- Hangs an exoskeleton's right leg, as seen from the front (the wearer's left), from its pelvis, and holds the hip's bearings and bevel gear.
- Datum: hip axis; z outward from the thigh's inner face, y up, x back.
- Pelvis bar: 31.75 × 9.5 mm, inner face z 12, lower end y 70, M6 bolts at y 88 and 119.
- Leg's fork: cheek up to z 11; tongue z 25–37, 64 wide, round end R32 with a 20 mm finger out to R46; floor at y −80.
- Two 6000 bearings (26 × 8), outer faces at z 12 and 50; between each inner ring and the tongue an 18 mm spacer with a 20 mm rim.
- Between discs and tongue: a 0.5 mm wear disc, cemented to the inner disc; an 18 mm PTFE thrust pad in the tongue at y −67, 0.05 mm off the outer disc.
- Gear on a shim on z 50, 0.5 mm nominal (0.1 to 0.9): M5 screws at (−21, 12), (−22, −20), (−22, −50), (−2, −42); 8 mm dowels, 7.5 deep, at (5, −63), (−35, −35), (−29, 41).
- 6 × 3 magnet at z 44, on the leg's line at 10° flexion, facing away from the axis.
- Leg swings 20° back, 40° forward; stops 2° beyond.
- 50 Nm, 92 Nm at a stop; on the outer bearing 1.2 kN at 50 Nm, 3.4 kN at the rear stop.
- Dry laboratory; two a year.

Slot, stops and bearing seats in one piece, twice a year, call for printing. ABS is printed solid, with the gear's side down so that the seats stand upright, and the seats are then bored to 25.94 mm for a press fit.

Two half discs, 12 mm thick, straddle the tongue with 1 mm each side. Inside, the wear disc leaves 0.5 mm of it; outside, the thrust pad leaves 0.05 mm, and so backs the outer disc behind the gear's mesh. Their 77 mm radius clears the fork's floor by 3 mm. At 50 Nm the outer bearing presses with 1,220 / (26 × 8) = 6 MPa. Driven against the rear stop with 92 Nm, the gear's teeth push with 92,000 / 64 = 1,430 N at z 63, and the finger with 92,000 / 39.5 = 2,330 N at z 31, both the same way. About the inner bearing that puts (1,430 × 47 + 2,330 × 15) / 30 = 3,400 N on the outer one, or 16 MPa. ABS, which yields at about 40 MPa, bears that, but the bearing's static rating is 1.96 kN: after a run into a stop, take the fork out of the block, turn each inner ring by finger, and change bearings that feel rough. In the assembled joint the motor's drag, geared up 88 times, would hide it.

Between the discs a web is left standing. One flank meets the finger at 22° of extension, the other the tongue's side at 42° of flexion, so the stops need no added parts.

At 50 Nm and a straight leg the most loaded dowel carries about 510 N, or 8.5 MPa on 8 × 7.5 mm. At the rear stop it takes 0.74 of the teeth's 1,430 N, about 1,060 N or 17.6 MPa, still under half of what ABS yields at. The gear's screws enter from inside through 11.6 mm wells that leave 6 mm to clamp. The pelvis bar lies in a channel 0.3 mm wider than itself, and meets its walls before the M6 bolts meet their 6.6 mm holes. So the walls take the torque that the bolts' clamping does not: at most 6 × 92,000 / (9.5 × 64²) = 14 MPa, over the 64 mm that the bar lies in the channel.

The model, in FreeCAD:

```python
"""Right hip block. The same code builds the knee's block, which alone has a heel."""

import math
import FreeCAD as App
import Part
from FreeCAD import Vector

HIP_RANGE = (-20, 40)  # from the straight leg, forward is positive
OVERRUN = 2  # the hard stops lie so far past these ranges, but for the straight knee's
HOME_AT = 10  # each joint passes its home switch here, twice in a stride
BAR_T = 9.525
DROP_W = 31.75
CLEAR = {3: 3.4, 4: 4.5, 5: 5.5, 6: 6.6, 8: 9}
SUNK_HEAD = {3: 6.72, 4: 8.96, 5: 11.2, 6: 13.44, 8: 17.92}
LEAD_IN = 0.5
DISC_T = 12
INNER_DISC_Z, TONGUE_Z, OUTER_DISC_Z = 12, 25, 38
TONGUE_T = 12
BLOCK_FACE_Z = OUTER_DISC_Z + DISC_T
BLOCK_W, BLOCK_L = 64, 134
DISC_R = 77
DISC_END = 18  # degrees that the half discs run on past the leg's line
SLOT_FLOOR, SLOT_END_R = 38, 4
BLOCK_CHANNEL = 54  # axis to the floor of the bar's channel
BLOCK_BOLTS = (88, 119)
CHANNEL_PLAY = 0.3
FORK_W = 64
FORK_FLOOR = 80
HEEL_W, HEEL_CHAMFER = 12, 2.8  # the knee's stop against overextension; its chamfer clears the tongue's root
FINGER_W, FINGER_R = 20, 46  # on the tongue's end: the hip's stop in extension
WEB_R, WEB_PLAY = 51, 1  # a web in the slot meets the finger, and in flexion the tongue's flank
BEARING_D = 26
BEARING_W = 8
SEAT_D = BEARING_D - 0.06  # bored for a press
BEARING_RELIEF = 22
TONGUE_SPACER_D = 18
PIVOT_WAY, PIVOT_RELIEF = TONGUE_SPACER_D + 0.6, 2  # the discs guide the spacers, and have room for their rims
MAGNET_T = 3
MAGNET_HOLE = 6.1
GEAR_SCREWS = [(-21, 12), (-22, -20), (-22, -50), (-2, -42)]  # behind the fork's cheek
GEAR_SCREW_WAY = 11.6
GEAR_SCREW_GRIP = 6
GEAR_DOWELS = [(5, -63), (-35, -35), (-29, 41)]  # they centre the gear and take its torque
DOWEL_D = 8
DOWEL_HOLE = (DOWEL_D + 0.1, 8.2)


def polar(radius, degrees):
    return Vector(radius * math.cos(math.radians(degrees)), radius * math.sin(math.radians(degrees)), 0)


def pivot_arc(start, end):
    """The shorter arc about the pivot between two points at the same radius."""
    middle = (start + end).normalize() * start.Length
    return Part.Arc(start, middle, end).toShape()


def disc_outline():
    """The block seen along the axis: a shank as wide as its socket, and a half disc on the side that the joint bends to."""
    edge = BLOCK_W / 2
    top, end = Vector(-edge, math.sqrt(DISC_R ** 2 - edge ** 2), 0), polar(DISC_R, DISC_END - 90)
    shank = Part.makePolygon([end, Vector(edge, -edge, 0), Vector(edge, BLOCK_L, 0), Vector(-edge, BLOCK_L, 0), top])
    disc = Part.Arc(top, Vector(-DISC_R, 0, 0), end).toShape()
    return Part.Face(Part.Wire(shank.Edges + [disc]))


def on_tongue(x, radius, end, flexion):
    """Where the tongue's line x cuts a circle about the pivot, toward its end (1) or its root (-1), with the joint so far bent."""
    return polar(radius, math.degrees(math.atan2(end * math.sqrt(radius ** 2 - x ** 2), x)) - flexion)


def slot_room(back, front):
    """The room of the fork's tongue, which meets the web with its finger at the angle back and with its flank at front."""
    edge, head, recess = BLOCK_W / 2, FORK_W / 2 + WEB_PLAY, FINGER_R + WEB_PLAY
    floor = Vector(math.sqrt(recess ** 2 - SLOT_FLOOR ** 2), SLOT_FLOOR, 0)
    shoulder = Vector(-edge, math.sqrt(WEB_R ** 2 - edge ** 2), 0)
    finger = [on_tongue(-FINGER_W / 2, radius, 1, back) for radius in (recess, head)]
    side = [on_tongue(-FORK_W / 2, radius, -1, front) for radius in (head, WEB_R)]
    outside = Part.makePolygon([shoulder, Vector(-edge, BLOCK_L, 0), Vector(-BLOCK_L, BLOCK_L, 0), Vector(-BLOCK_L, -BLOCK_L, 0),
                                Vector(BLOCK_W, -BLOCK_L, 0), Vector(BLOCK_W, SLOT_FLOOR, 0), floor])
    outline = Part.Wire(outside.Edges + [
        pivot_arc(floor, finger[0]),
        Part.LineSegment(*finger).toShape(),
        pivot_arc(finger[1], side[0]),
        Part.LineSegment(*side).toShape(),
        pivot_arc(side[1], shoulder),
    ])
    height = OUTER_DISC_Z - INNER_DISC_Z - DISC_T
    room = Part.Face(outline).extrude(Vector(0, 0, height))
    tip = side[1] + Vector(0, 0, height / 2)
    room = room.makeFillet(1, [e for e in room.Edges if (e.CenterOfMass - tip).Length < 0.01])
    return room.translated(Vector(0, 0, INNER_DISC_Z + DISC_T))


def bearing_seat(seat_d, relief_d, relief):
    """The room for a ball bearing under z = 0: lead-in, seat, and a relief beside the inner ring."""
    r, depth = seat_d / 2, BEARING_W
    points = [(0, 0), (0, -depth - relief), (relief_d / 2, -depth - relief), (relief_d / 2, -depth),
              (r, -depth), (r, -LEAD_IN), (r + LEAD_IN, 0), (0, 0)]
    profile = Part.Face(Part.makePolygon([Vector(x, 0, z) for x, z in points]))
    return profile.revolve(Vector(0, 0, 0), Vector(0, 0, 1), 360)


MAGNET = (App.Placement(Vector(0, 0, 0), App.Rotation(Vector(0, 0, 1), -90 - HOME_AT))
          * App.Placement(Vector(DISC_R, 0, OUTER_DISC_Z + DISC_T / 2), App.Rotation(Vector(0, 1, 0), 90)))  # its hole's mouth


def block(bar_width, limits, heel):
    """The double half disc that carries the bevel gear, with a channel for its bar and the joint's hard stops."""
    seat = bearing_seat(SEAT_D, BEARING_RELIEF, PIVOT_RELIEF)
    part = disc_outline().translated(Vector(0, 0, INNER_DISC_Z)).extrude(Vector(0, 0, BLOCK_FACE_Z - INNER_DISC_Z))
    part = part.makeChamfer(1, [e for e in part.Edges if e.CenterOfMass.y > BLOCK_L - 0.01])
    part = part.cut(slot_room(limits[0] - OVERRUN, limits[1] + OVERRUN))

    # the slot's rounded end
    width, height = 2 * SLOT_END_R + 1, OUTER_DISC_Z - INNER_DISC_Z - DISC_T
    slot_end = Part.makeBox(BLOCK_W / 4, width, height,
                            Vector(BLOCK_W / 4, SLOT_FLOOR - width / 2, TONGUE_Z + TONGUE_T / 2 - height / 2))
    slot_end = slot_end.makeFillet(SLOT_END_R, [e for e in slot_end.Edges if e.BoundBox.XLength > 1])
    part = part.cut(slot_end)

    if heel:  # the heel lands on the fork's floor at the straight knee
        points = [(0, 1 - DISC_R), (BLOCK_W / 2 - HEEL_W, -FORK_FLOOR), (BLOCK_W / 2, -FORK_FLOOR),
                  (BLOCK_W / 2, -BLOCK_W / 2), (0, 1 - DISC_R)]
        foot = Part.Face(Part.makePolygon([Vector(x, y, INNER_DISC_Z) for x, y in points]))
        part = part.fuse(foot.extrude(Vector(0, 0, DISC_T))).removeSplitter()
        corner = Vector(0, -FORK_FLOOR, INNER_DISC_Z + DISC_T)
        points = [(HEEL_CHAMFER, 0), (0, HEEL_CHAMFER), (-HEEL_CHAMFER, 0), (0, -HEEL_CHAMFER), (HEEL_CHAMFER, 0)]
        bevel = Part.Face(Part.makePolygon([corner + Vector(0, y, z) for y, z in points]))
        part = part.cut(bevel.extrude(Vector(BLOCK_W / 2, 0, 0)))

    channel_w = bar_width + CHANNEL_PLAY
    cuts = [Part.makeBox(channel_w, BLOCK_L + 1 - BLOCK_CHANNEL, BAR_T, Vector(-channel_w / 2, BLOCK_CHANNEL, INNER_DISC_Z))]
    for y in BLOCK_BOLTS:
        sink = SUNK_HEAD[6] / 2  # as deep as its radius, at 90 degrees
        cuts.append(Part.makeCylinder(CLEAR[6] / 2, BLOCK_FACE_Z, Vector(0, y, 0)))
        cuts.append(Part.makeCone(0, sink, sink, Vector(0, y, BLOCK_FACE_Z - sink)))
    cuts.append(Part.makeCylinder(PIVOT_WAY / 2, BLOCK_FACE_Z))
    cuts.append(seat.translated(Vector(0, 0, BLOCK_FACE_Z)))
    cuts.append(seat.rotated(Vector(0, 0, 0), Vector(0, 1, 0), 180).translated(Vector(0, 0, INNER_DISC_Z)))
    magnet_hole = Part.makeCylinder(MAGNET_HOLE / 2, MAGNET_T + 1, Vector(0, 0, -MAGNET_T))
    cuts.append(magnet_hole.transformed(MAGNET.toMatrix()))
    for x, y in GEAR_SCREWS:
        cuts.append(Part.makeCylinder(GEAR_SCREW_WAY / 2, BLOCK_FACE_Z - GEAR_SCREW_GRIP, Vector(x, y, 0)))
        cuts.append(Part.makeCylinder(CLEAR[5] / 2, BLOCK_FACE_Z, Vector(x, y, 0)))
    for x, y in GEAR_DOWELS:
        cuts.append(Part.makeCylinder(DOWEL_HOLE[0] / 2, DOWEL_HOLE[1], Vector(x, y, BLOCK_FACE_Z - DOWEL_HOLE[1])))
    for tool in cuts:
        part = part.cut(tool)
    return part.removeSplitter()


result = block(DROP_W, HIP_RANGE, False)
Part.show(result)
```
